We need a plate for the robot's name at the back, large enough to read from a few metres away. It goes on the sloping rear face of the cover: flat, painted 2 mm steel sheet that gets rain, sun and hose water.

Measured up the slope from its lower fold, a display's opening ends at 177 mm and the upper fold begins at 240, so the plate belongs between them, centred on the robot. On both sides, vent slots reach up to 180; don't cover them. No new leaks into the cover, please. It carries nothing. 100 a year.

Between display and fold there is a strip 63 mm high. A plate 52 mm high, centred 210 mm up the slope, leaves 7 mm below and 4 above. That also keeps it 4 mm above the vent slots. At 226 mm long it has room for large letters.

It has no holes, because screws would pierce the cover; it is glued on. That also lets it be thin: 1 mm of 5052 aluminium lies flat on the sheet and doesn't rust at its edges.

Laser cutting needs no tool at this number. The corners are rounded to 3 mm so that they neither scratch hands nor lift under a cloth. White powder coating gives the ground for the lettering.

The part in build123d (millimetres):

```python
"""Deck nameplate. The origin is the middle of its glued face, 210 up the slope from the lower fold; y runs up the slope."""

from build123d import *

NAMEPLATES = {"deck": (226, 52), "rim": (260, 52), "socket": (34, 20)}


def grid(length, width):
    return [(a * length / 2, b * width / 2) for a, b in ((-1, -1), (1, -1), (1, 1), (-1, 1))]


def outline(points, plane=Plane.XY):
    """A polygon; a third number rounds that corner."""
    with BuildSketch() as sketch:
        with BuildLine():
            Polyline(*[p[:2] for p in points], close=True)
        make_face()
        for x, y, radius in (p for p in points if len(p) == 3):
            fillet(sketch.vertices().sort_by_distance((x, y, 0))[0], radius)
    face = sketch.face()
    return plane * (face if face.normal_at().Z > 0 else -face)


place = "deck"

with BuildPart() as plate:
    extrude(outline([(*p, 3) for p in grid(*NAMEPLATES[place])]), 1)

result = plate.part
```
